The blade angle of a table saw is held by an 8 mm rod that clamps a steel plate on the outside of the base's plastic front panel. The plate has a slot 8.6 mm wide for the rod. The ends of this slot stop the tilt, and the plate can be set 1.7 mm either way along it, so that the blade stands square. Behind it the panel is 4.0 to 4.3 mm thick and has a slot that narrows to 16.8 mm at its inner face. The round ends of the panel's slot are centred on the rod's two end positions with the plate in its middle setting. On the inside, disc springs of 16 mm outside diameter and 8.2 mm bore sit on the rod and press toward the plate with about 870 N. This piece passes their force through the panel's slot to the back of the steel plate, and slides along with the rod whenever the angle is changed. The plastic must not be squeezed. Each saw has one, and 15,000 saws are built a year.

Disc springs laid straight on the plate would bear on the edges of its 8.6 mm slot. A plain steel ring bridges the slot and gives them an unbroken seat. The first spring's inner edge, at 8.2 mm, lies over the ring's 9 mm bore, so that spring rests on the bore's rim. There 870 N makes about 31 N per mm of rim, and mild steel beds in by a band only about 0.13 mm wide.

At 16 mm outside it matches the springs and, when centred, keeps 0.4 mm a side from the narrowest part of the panel's slot. The 9 mm bore is free on the rod by 0.5 mm a side, so the ring can shift and rub lightly on the slot's sides, but the springs' force doesn't reach the plastic there. The slot's ends need more room. Centred on the rod's end positions, they leave ring and springs at most 0.9 mm to spare, and the plate can be set by 1.7 mm, so the plastic could stop the tilt 0.8 mm or more before the plate does. The base's designer is therefore asked to make the panel's slot 2 mm longer at each end before the base is moulded. A centred ring then has 2.4 mm there, and with the plate set its full 1.7 mm, even a ring that has shifted by 0.5 mm stays 0.2 mm clear of the plastic. Beside the plate's slot about 70 mm² of the ring's face still bears, so 870 N makes about 12 MPa, which mild steel carries easily.

The length of 4 mm brings the springs to about the panel's inner face. Where the panel is thickest they dip 0.3 mm into the slot, whose sides they also clear. S235 tube with a 3.5 mm wall needs only sawing, tumbling and zinc plating, with no drilling or turning.

CAD program (OpenSCAD, mm):

```openscad
// Lock spacer.

$fn = 96;

d = 16;
wall = 3.5;
length = 4;

eps = 0.01;

module tube(d, wall, length) {
    difference() {
        cylinder(d = d, h = length);
        translate([0, 0, -eps])
            cylinder(r = d / 2 - wall, h = length + 2 * eps);
    }
}

tube(d, wall, length);
```
